Insulation is needed for the left wall of an incubator chamber, 586 mm long and 467 mm high, which holds 60 °C in a 20 °C room and may lose about 25 W here. A 60 x 60 x 8 mm steel pad stands on the wall, centred 70 mm behind the cabinet's front face and 276 mm above the wall's lower edge; a reinforcing plate at the front reaches 9.5 mm back from that face, and a corner post stands 28.8 mm off the wall. The cabinet is welded and stove-coated first, so the insulation goes in afterwards through its open bottom, past the post, in 400 cabinets a year.

Since it follows the coating oven, the insulation can be a plain foam mat, cut flat and bonded to the wall. Closed cells keep moisture out.

Thickness is a balance. At 20 mm and 0.04 W/mK the mat loses 0.27 x 0.04 / 0.02 x 40 = 22 W, inside the allowance. It also has to be lifted over the 8 mm pad on its way in: 20 + 8 = 28 mm just passes the post at 28.8 mm, so a thicker mat would have to be squeezed.

A 74 mm square window with 5 mm corners fits round the pad with 7 mm to spare on each side. The front edge stops 12 mm behind the cabinet's face, 2.5 mm clear of the reinforcing plate. Otherwise the mat covers the wall to its full height and to its rear end, in one piece without joints.

CAD program (CadQuery, mm):

```python
"""Side lagging, drawn in its place in the cabinet.

x = 0 is the cabinet's front face, y = 0 its left side and z = 0 the floor
under its feet; the wall's lower edge is at z = 210.8.
"""

import cadquery as cq

THIN_T = 1.2
MID = 500
CHAMBER_W = 864
CHAMBER_X = -586
FLOOR_Z = 212
CEILING_Z = 677
WALL_L = MID - CHAMBER_W / 2
LAGGING = 20
LAGGING_X = -12
DAMPER_TOP = (-70, 487)

OUTER_X = CHAMBER_X - THIN_T
OUTER_L = WALL_L - THIN_T
OUTER_Z = (FLOOR_Z - THIN_T, CEILING_Z + THIN_T)

window = (
    cq.Workplane("XZ", origin=(DAMPER_TOP[0], OUTER_L, DAMPER_TOP[1]))
    .rect(74, 74)
    .extrude(LAGGING)
    .edges("|Y")
    .fillet(5)
)

board = (
    cq.Workplane("XY", origin=(OUTER_X, OUTER_L - LAGGING, OUTER_Z[0]))
    .box(LAGGING_X - OUTER_X, LAGGING, OUTER_Z[1] - OUTER_Z[0], centered=False)
    .cut(window)
)

result = board
```
